- Purpose: closes the round opening at a robot's shoulder through which the arm's mounting screws are tightened and its cables reached.
- The arm has a flat machined ring there, 130 mm inside and 156 mm outside, with three M5 threads, 11 mm deep, on a 144 mm circle.
- A 1 mm nitrile gasket between them is squeezed to 0.8 mm.
- Cables pass behind the opening; nothing may reach into it.
- No load but knocks and the gasket's pressure. The arm swings past people and fixtures, so nothing should catch.
- Welding spatter and dust outside; IP54.
- It comes off for service.
- 1,500 a year.

Nothing loads this cap, so it can be a thin shell. At 1,500 a year a metal mould pays, and gravity die casting in A356 gives a smooth face that spatter does not burn through. It is then milled and drilled at the three screws, and painted.

The form is a shallow dish, 156 mm across to match the arm's ring and 12 mm high, with about 4 mm of wall. The outside falls away in slopes towards the rim, which sheds knocks and lets the casting leave its mould. The hollow side faces the cables, so nothing enters the opening.

The rim is only 5 mm wide at the joint. At the three screws, bosses of 7.5 mm radius grow inward from it and give the heads a seat. The seats lie 3 mm above the joint, so an M5 × 12 screw gets about 8 mm of thread. The screws have button heads, 2.75 mm high, which lie wholly below the slope; a cap screw's head would stand 2.4 mm proud of the sloping edge, where it can catch. The recesses for the heads are 11 mm wide and run straight out through the rim at that width, because a round 9.5 mm counterbore would leave a sharp lip there, 0.65 mm thick at most. Bosses of 7 mm radius would leave only 0.9 mm of metal between a recess and the hollow side; these leave about 1.4 mm.

The model, in CadQuery:

```python
"""Shoulder cap."""

import cadquery as cq

CLEAR = {3: 3.4, 4: 4.5, 5: 5.5, 6: 6.6, 8: 9, 10: 11}
HEAD_RECESS = 11  # width, for an M5 button head, which is 9.5 across
SHEET = 3
RADIUS = 80
CAP_CIRCLE = 144
CAP_START = -90


def cap_screws(plane_height, share=1):
    """A workplane at a height, with a point for each cap screw; x points outward."""
    return cq.Workplane("XY", origin=(0, 0, plane_height)).polarArray(share * CAP_CIRCLE / 2, CAP_START - 90, 360, 3)


def cap_profile():
    """A shallow dish, first its outside and then its inside; z = 0 is the joint face, and the outside looks toward -z."""
    r = RADIUS - 2
    return [(r, 0), (r - 1, -5), (r - 5, -8), (r - 22, -11), (0, -12), (0, -8), (r - 23, -7), (r - 7, -4), (r - 5, 0)]


def cap_casting():
    dish = cq.Workplane("XZ").polyline(cap_profile()).close().revolve(360, (0, 0, 0), (0, 1, 0))
    bosses = cap_screws(-6.5, 0.96).circle(7.5).extrude(6.5, taper=5)
    return dish.union(bosses)


def hub_cap():
    # each recess runs out through the rim, so that no lip is left
    recesses = cap_screws(-12, 1.1).slot2D(0.2 * CAP_CIRCLE / 2 + HEAD_RECESS, HEAD_RECESS).extrude(12 - SHEET)
    holes = cap_screws(-SHEET).circle(CLEAR[5] / 2).extrude(SHEET)
    return cap_casting().cut(recesses).cut(holes)


result = hub_cap()
```
